On top of a lift's column sits a plate that steadies the upper end of the lead screw, carries the upper end stop and supports the deck. Please design it.

Datum: screw axis at the column's top face. The column's top spans x -43 to -33 and y -40 to 21. It has M3 threads at x -39, y ±7, and 3 mm dowels at x -39, y ±16, standing 4 mm proud. Between x -34 and -21 the ball guide's ends rise up to 1.5 mm above the column.

The screw's end runs in a 685 bearing (5 x 11 x 5), whose top is level with the deck's underside, 6 mm up. A knob turns 0.5 mm above that. Two M3 screws hold deck to plate, 15 mm from the axis at 30° and 210°.

A rubber bumper, 6 mm across, is glued underneath at x -17. The lift can push it up with 92 N. The motor takes the screw's thrust. 300 a year.

The deck's height makes the plate 6 mm thick. I mill it from 6061-T6, 62 x 40 mm, and anodise it.

The bearing drops in from above, into a 10.99 mm press seat 5 mm deep. The last millimetre is a lip with a 9.5 mm hole, which stops the outer ring. Seat and dowel holes are cut in one set-up, because they decide whether the screw runs parallel to its guide.

A channel 14 mm wide and 2.5 mm deep crosses the underside and clears the guide's ends by 1 mm. It leaves 3.5 mm of plate, the weak section between column and bumper. There the bumper's push gives 92 x 17.5 = 1,610 N mm on 40 x 3.5²/6 = 82 mm³, or 20 MPa, which is low for this alloy. The channel ends at x -20.5, just before the bumper, so that has a full flat to stick to.

The column screws are sunk 3.5 mm so that the deck lies flat. The deck's own screws go into M3 threads through the plate.

The part in OpenSCAD (millimetres):

```openscad
// Head plate.

$fn = 96;
eps = 0.01;

function polar(radius, angles) = [for (a = angles) radius * [cos(a), sin(a)]];
function grid(firsts, seconds) = [for (a = firsts, b = seconds) [a, b]];
function pair(half, middle = 0) = [middle - half, middle + half];

CENTRE = [[0, 0]];
CLEARANCE_M3 = 3.4;
COUNTERBORE_M3 = 6.5;
SLIP = 0.02;
DOWEL_D = 3;
DECK_Z = 132;
KNOB_COVER_SCREWS = polar(15, [30, 210]);
RUNNER = [27, 45.4, 13, 3];  // width, length, top, underside
LIFT_GUIDE = [12, 85];
GROOVE_DEPTH = 1;  // each rail lies in a groove, whose flank lines it up
LIFT_POST_X = [-43, -33];
LIFT_POST_TOP = 126;
LIFT_SEAT_X = LIFT_POST_X[1] - GROOVE_DEPTH;
SHELF_Z = 35.5;
SHELF_T = 6;
PLATE_CORNER = 2;
SHELF_TOP = SHELF_Z + SHELF_T;
RAIL_END_GAP = 1;  // the rail is cut to length within 0.5, so both its ends stand free
LIFT_RAIL_Z = SHELF_TOP + RAIL_END_GAP + LIFT_GUIDE[1] / 2;
SLIDER_X = LIFT_SEAT_X + RUNNER[2];
HEAD_X = [-44, 18];
HEAD_W = 40;
HEAD_SINK = 3.5;
HEAD_RELIEF_X = [LIFT_SEAT_X - 0.5, SLIDER_X + 0.5];
HEAD_SCREWS = grid([-39], pair(7));
HEAD_DOWELS = grid([-39], pair(16));
END_BEARING = [5, 11, 5];
END_SEAT = 10.99;
END_LIP = 9.5;

thick = DECK_Z - LIFT_POST_TOP;
relief = LIFT_RAIL_Z + LIFT_GUIDE[1] / 2 + RAIL_END_GAP - LIFT_POST_TOP;

module block(xs, ys, zs, radius = 0) {
    translate([0, 0, zs[0]])
        linear_extrude(zs[1] - zs[0])
            offset(r = radius) offset(delta = -radius)
                translate([xs[0], ys[0]])
                    square([xs[1] - xs[0], ys[1] - ys[0]]);
}

// Holes from the top face down
module drill(places, d, depth) {
    for (p = places)
        translate([p[0], p[1], thick - depth])
            cylinder(d = d, h = depth + eps);
}

module screw_holes(places, depth, sink) {
    drill(places, CLEARANCE_M3, depth);
    drill(places, COUNTERBORE_M3, sink);
}

difference() {
    block(HEAD_X, pair(HEAD_W / 2), [0, thick], PLATE_CORNER);
    block(HEAD_RELIEF_X, pair(HEAD_W), [-eps, relief]);  // clears the ends of rail and runner
    drill(HEAD_DOWELS, DOWEL_D + SLIP, thick + eps);
    drill(CENTRE, END_LIP, thick + eps);
    drill(CENTRE, END_SEAT, END_BEARING[2]);
    screw_holes(HEAD_SCREWS, thick + eps, HEAD_SINK);
    drill(KNOB_COVER_SCREWS, 3, thick + eps);
}
```
